In a drone's spray head, a motor spins a disc that throws liquid into drops. This plate lies between them: it carries the motor and brings the liquid to the disc. Datum: the motor's lower face, on its axis.

- Motor: two M3 threads, 9.5 mm to either side of the axis, and a 6 mm shaft turning at up to 15,000 rpm. No liquid may climb along it.
- Housing: 46 mm across, standing on the same level. Three M3 screws come down through it on a 36 mm circle.
- Disc: its top lies 14 mm below the datum. It catches liquid between 5 and 17 mm from the axis.
- Supply: a valve with an M6 stud, pointing down, 30 mm out from the axis.
- Flow: 3.25 L/min of pesticide or fertiliser, from pumps that give 2 bar.
- Need: 1,600 a year.

The valve stands outside the housing and the disc takes liquid near the axis, so the plate needs a passage sideways. It is 13 mm thick, which leaves 1 mm over the disc, and a lug reaches out under the valve. A 3.3 mm hole drilled in from the lug's end meets the M6 port and ends 12 mm from the axis. There a 4 mm outlet drops the liquid into the disc. At 3.25 L/min it runs through the 3.3 mm hole at 6.3 m/s, about 0.2 bar of velocity head, which the pumps can spare. An M4 thread closes the drilled end with a plug.

Around the shaft is an 11 mm seat, 4 mm deep, for a lip seal right under the motor. The motor's screws come from below in 6 mm deep counterbores, with room for sealing washers, so their heads stay clear of the disc. The housing's three screws find threads in the plate, and one set closes the whole head.

Milled 6061 in three set-ups, anodised against the liquid, also carries heat away from the motor.

The model, in CadQuery:

```python
"""Feed plate. Carries the motor and its seal, and leads the liquid from the side lug to the disc's well.
The motor's lower face, the brief's datum, is z = -424 here; z points up."""

from math import cos, radians, sin
import cadquery as cq

PITCH = {3: 0.5, 4: 0.7, 5: 0.8, 6: 1.0, 8: 1.25, 16: 1.5, 24: 1.5, 33: 2}
CLEAR = {3: 3.4, 4: 4.5, 5: 5.5, 6: 6.6, 8: 8.4}
SIDE_R = 6.5
HOUSING_R = 23
HOUSING_LOW = -424
HOUSING_PCD = 36
HOUSING_SCREWS = [(HOUSING_PCD / 2 * cos(radians(a)), HOUSING_PCD / 2 * sin(radians(a))) for a in (60, 180, 300)]
FEED_LOW, FEED_PORT_X, FEED_LUG_R, FEED_WAY_Z, FEED_OUT_X = -437, 30, 7.5, -433, 12
SPINNER_SCREW_Y = 9.5
SPINNER_SINK = 6
SEAL = (6, 11, 4)
FEED_T = HOUSING_LOW - FEED_LOW


def tap_drill(d):
    return round(d - PITCH[d] + 0.01, 1)


lug = (
    cq.Workplane("XY", origin=(0, 0, FEED_LOW))
    .box(FEED_PORT_X + FEED_LUG_R, 2 * FEED_LUG_R, FEED_T, centered=(False, True, False))
    .edges("|Z and >X")
    .fillet(4)
)

plate = (
    cq.Workplane("XY", origin=(0, 0, FEED_LOW))
    .circle(HOUSING_R)
    .extrude(FEED_T)
    .union(lug)
    .edges("|Z")
    .edges("<X")
    .fillet(SIDE_R)
)

# Upper face: housing screws, seal and feed port
plate = (
    plate.faces(">Z")
    .workplane(origin=(0, 0, HOUSING_LOW))
    .pushPoints(HOUSING_SCREWS)
    .hole(3)
    .pushPoints([(0, 0)])
    .cboreHole(SEAL[0] + 1, SEAL[1], SEAL[2])
    .pushPoints([(FEED_PORT_X, 0)])
    .hole(6, 7.5)
    .pushPoints([(FEED_PORT_X, 0)])
    .hole(tap_drill(6), 7.5 + 3 * PITCH[6])
)

# Lower face: spinner screws and outlet
plate = (
    plate.faces("<Z")
    .workplane(origin=(0, 0, FEED_LOW))
    .pushPoints([(0, SPINNER_SCREW_Y), (0, -SPINNER_SCREW_Y)])
    .cboreHole(CLEAR[3], 6.2, SPINNER_SINK)
    .pushPoints([(FEED_OUT_X, 0)])
    .hole(4, 6)
)

# Cross way from the end of the lug, tapped for its plug
plate = (
    plate.faces(">X")
    .workplane(origin=(FEED_PORT_X + FEED_LUG_R, 0, FEED_WAY_Z))
    .pushPoints([(0, 0)])
    .hole(tap_drill(4), FEED_PORT_X + FEED_LUG_R - FEED_OUT_X)
    .pushPoints([(0, 0)])
    .hole(4, 5.5)
)

result = plate
```
